Two identical pulleys run one belt at 1:1, 3 Nm and 6,000 rpm. Depths below are from the housing's joint face.

- Belt: 3MGT, 3 mm pitch, 94 teeth, 15 wide, on 91.5 centres; its middle runs 11.3 deep. Each pulley may sit 0.5 off, either way.
- Clamping sleeve inside: thread M18 x 1 from 6 above the joint to 7 deep. Then a cone of 5° a side, 19 across at 11 deep and widening to the rear, end at 27.5. It bears only beyond 15 deep. Turning the pulley on the thread with 15 Nm, from the cover side, closes the sleeve on its shaft.
- Two guide rings: bore 26.6, outside 34, 0.8 thick, one at each side of the belt, fixed for good.
- Housing: floor 22.5 deep, walls 39 apart; a bearing arm crosses 7 above the joint.

Sleeve steel is 42CrMo4, and the grip must last up to 60 °C. We need 1,600 a year.

The belt settles the tooth count: 94 - 2 x 91.5 / 3 = 33. The pulley is C45, since steel expands with the sleeve and keeps the cone tight when warm. Cone, thread and outside diameter are turned in one chucking so that they run true. The hexagon and the 33 grooves are then milled, and the whole is zinc-plated.

The teeth are 17 mm wide. With the two pulleys 0.5 mm off in opposite ways, the 15 mm belt still has 1 mm of play.

In front is a hexagon, 22 mm across flats and 4.5 high, for a common spanner. It leaves 2 mm of wall over the thread and 2.5 mm below the bearing arm. The rear ends 21.5 mm deep, 1 mm above the floor.

Each guide ring sits on a 26.4 mm seat, whose rim is rolled out to 27.6 mm over it. That takes less length than screws or a retaining ring. The thread stops at 9 mm depth, so the cone has 2 mm to be drawn further in.

The part in CadQuery (millimetres):

```python
"""Pulley. As it is with both flanges on and the rims rolled over."""

import math
import cadquery as cq

BELT_PITCH = 3
BELT_LAND = 0.38  # inside the pitch line
BELT_TOOTH_H = 1.14
TOOTH_CROWN_R = 0.85  # 3MGT form, in belt and pulley alike
TOOTH_FLANK_R = 1.52
TOOTH_FILLET_R = 0.25  # the root of the belt's tooth and the tip of the pulley's
TOOTH_PLAY = 0.04  # all round, in the pulley's groove
PULLEY_TEETH = 33
PITCH_R = PULLEY_TEETH * BELT_PITCH / (2 * math.pi)
PULLEY_OD = round(2 * (PITCH_R - BELT_LAND), 2)
TOOTH_FACE = 17  # the belt keeps 1 mm of side play with the pulleys at opposite limits
HEX_AF = 22  # for a 22 mm spanner
HEX_CORNER_D = 24.6
HEX_H = 4.5
COLLAR_D = 25
COLLAR_L = 2
HUB_L = 0.9  # behind the rear flange
FLANGE_SEAT_D = 26.4
FLANGE_T = 0.8
BEAD_D = 27.6  # the seat's rim, rolled over the flange
BEAD_H = 0.4
TEETH_FRONT = -COLLAR_L - FLANGE_T
TEETH_REAR = TEETH_FRONT - TOOTH_FACE
PULLEY_REAR = TEETH_REAR - FLANGE_T - HUB_L
THREAD_D = 18  # M18 x 1
THREAD_REAR = -7
THREAD_MOUTH = 0.2
NECK_W = 4  # between the sleeve's thread and its cone
CONE_ANGLE = 5  # degrees a side
CONE_SMALL_D = 19
CONE_FRONT = THREAD_REAR - NECK_W
CONE_DRAW = 2  # room for the cone to be drawn further in
LEAD = 0.5  # lead-in chamfers


def cone_r(z):
    """Radius of the clamping cone at z."""
    return CONE_SMALL_D / 2 + (CONE_FRONT - z) * math.tan(math.radians(CONE_ANGLE))


def tooth_form(play=0):
    """The 3MGT tooth as (across, depth); each three points make an arc: fillet, flank, crown, flank, fillet."""
    flank, rise, r = TOOTH_FLANK_R + play, BELT_TOOTH_H - TOOTH_CROWN_R, TOOTH_FILLET_R
    start, end = math.asin(r / (flank + r)), math.asin(rise / (TOOTH_FLANK_R - TOOTH_CROWN_R))
    offset = rise / math.tan(end)
    foot = (flank + r) * math.cos(start) - offset
    half = [(foot, 0), (foot - r * math.sqrt(0.5), r - r * math.sqrt(0.5)),
            *[(flank * math.cos(a) - offset, flank * math.sin(a)) for a in (start, (start + end) / 2, end)]]
    return [(-across, depth) for across, depth in half] + [(0, BELT_TOOTH_H + play)] + half[::-1]


def groove_points():
    """The same with its play, laid round the pulley as the groove on +X."""
    polar = [(PULLEY_OD / 2 - depth, across) for across, depth in tooth_form(TOOTH_PLAY)]
    return [(r * math.cos(across / r), r * math.sin(across / r)) for r, across in polar]


def arcs_of(points):
    return [points[k:k + 3] for k in range(0, len(points) - 1, 2)]


def pulley_profile(rim_d, rim_h):
    """Half section of the pulley; the rim of each flange seat is rim_d across and stands rim_h beyond its flange."""
    bore, seat, collar, rim = THREAD_D / 2, FLANGE_SEAT_D / 2, COLLAR_D / 2, rim_d / 2
    front, rear = TEETH_FRONT + FLANGE_T, TEETH_REAR - FLANGE_T
    corner, cone_end = HEX_CORNER_D / 2, CONE_FRONT + CONE_DRAW
    points = [(bore, HEX_H - THREAD_MOUTH), (bore + THREAD_MOUTH, HEX_H), (HEX_AF / 2, HEX_H), (corner, HEX_H - (corner - HEX_AF / 2) * math.tan(math.radians(30))),
              (corner, 0), (collar, 0), (collar, front + rim_h), (rim, front + rim_h), (rim, front), (seat, front), (seat, TEETH_FRONT),
              (PULLEY_OD / 2, TEETH_FRONT), (PULLEY_OD / 2, TEETH_REAR), (seat, TEETH_REAR), (seat, rear), (rim, rear), (rim, rear - rim_h),
              (collar, rear - rim_h), (collar, PULLEY_REAR), (cone_r(PULLEY_REAR) + LEAD, PULLEY_REAR),
              (cone_r(PULLEY_REAR + LEAD), PULLEY_REAR + LEAD), (cone_r(cone_end), cone_end), (bore, cone_end + cone_r(cone_end) - bore)]
    return [p for p, q in zip(points, points[1:] + points[:1]) if p != q]


rim_d = BEAD_D
rim_h = BEAD_H

points = groove_points()
groove = cq.Workplane("XY").workplane(offset=TEETH_REAR).moveTo(*points[0])
for _, middle, end in arcs_of(points):
    groove = groove.threePointArc(middle, end)
groove = groove.lineTo(PULLEY_OD / 2 + 1, 0).close().extrude(TOOTH_FACE)
grooves = (
    cq.Workplane("XY")
    .polarArray(0, 0, 360, PULLEY_TEETH)
    .eachpoint(lambda loc: groove.val().moved(loc))
)

# spanner flats
hex_r = HEX_AF / 2 / math.cos(math.radians(30))
hex_corners = [(hex_r * math.cos(math.radians(a)), hex_r * math.sin(math.radians(a))) for a in range(30, 390, 60)]
flats = cq.Workplane("XY").circle(COLLAR_D).polyline(hex_corners).close().extrude(HEX_H)

pulley = (
    cq.Workplane("XZ")
    .polyline(pulley_profile(rim_d, rim_h))
    .close()
    .revolve(360, (0, 0, 0), (0, 1, 0))
    .cut(flats)
    .cut(grooves)
)

result = pulley
```
